A spring balances the drill's quill by pulling a rope off a spiral scroll on a small drum. The scroll is open on its outer side, so the rope could slip off. Close that side, and support the outer end of the rope's nipple.

Datum: the drum's axis and the scroll's outer face.

- Rope: 2.5 mm thick. Its centre lies between 44.25 and 22.4 mm from the axis.
- Nipple: 5 mm across, at radius 44.25 and 168°. The drum holds its inner end. The pull reaches 844 N.
- Drum: M4 threads at radius 16, at 20° and 200°.
- Stud: 16 mm, standing still while the drum turns on it. A circlip of 19.6 mm outside lies 2.1 mm from the scroll's face and keeps the drum on.

The drum makes less than one turn, inside the head, in a little oil and grease. Build rate: 120 a year.

A plain disc is all the scroll needs on its open side. I laser-cut it from 2 mm S235 and zinc-plate it.

The thickness follows from the circlip: 2 mm in a gap of 2.1 leaves 0.1 mm of play at the circlip. The circlip bears on the disc, so the disc also keeps the drum on its stud. Its 16.5 mm centre hole runs clear of that stud.

The diameter is 102 mm. The rope's outer side lies at a radius of 45.5 mm at most, so the rim stands 5.5 mm beyond it. It also leaves 4.2 mm of metal outside the nipple's 5 mm hole.

With its ends held by drum and disc, the nipple can't tilt out under load. If the disc takes half of the 844 N, the hole's edge bears 422 / (5 x 2) = 42 N/mm².

Two M4 screws fix the disc, and their heads clear the circlip by 2 mm.

CAD program (CadQuery, mm):

```python
"""Scroll cheek."""

import math
import cadquery as cq


def toward(start, length, angle):
    """The point that lies so far from start, at that angle."""
    return (start[0] + length * math.cos(math.radians(angle)), start[1] + length * math.sin(math.radians(angle)))


def circle_of(count, radius, start=0, centre=(0, 0)):
    return [toward(centre, radius, start + 360 * k / count) for k in range(count)]


CLEAR = {3: 3.4, 4: 4.5, 5: 5.5, 6: 6.6, 8: 9, 10: 11, 12: 13.5, 16: 17.5, 24: 26}
STROKE = 315
QUILL_WEIGHT = 315
DRUM_R = 60
SCROLL_CHEEK_T = 2
SCROLL_SCREWS = circle_of(2, 16, 20)
BALANCE_SPRING = {"wire": 5, "outer": 49, "coils": 28, "free": 505, "fitted": 345}
BALANCE_RATE = 81500 * BALANCE_SPRING["wire"] ** 4 / (8 * (BALANCE_SPRING["outer"] - BALANCE_SPRING["wire"]) ** 3 * BALANCE_SPRING["coils"])
BALANCE_PULL = [math.hypot(BALANCE_RATE * (BALANCE_SPRING["fitted"] - BALANCE_SPRING["free"]), math.sqrt(2 * BALANCE_RATE * QUILL_WEIGHT * STROKE * k / 10)) for k in range(11)]
SCROLL = [(QUILL_WEIGHT * DRUM_R / pull, 180 + math.degrees(STROKE / DRUM_R) * k / 10) for k, pull in enumerate(BALANCE_PULL)]  # the rope's radius and angle
ROPE_SEATS = [(DRUM_R - 1.5, 135), (SCROLL[0][0], 168)]

cheek = (
    cq.Workplane("XY")
    .circle(102 / 2)
    .circle(16.5 / 2)
    .pushPoints([toward((0, 0), *ROPE_SEATS[1])])
    .circle(5 / 2)
    .pushPoints(SCROLL_SCREWS)
    .circle(CLEAR[4] / 2)
    .extrude(SCROLL_CHEEK_T)
)

result = cheek
```
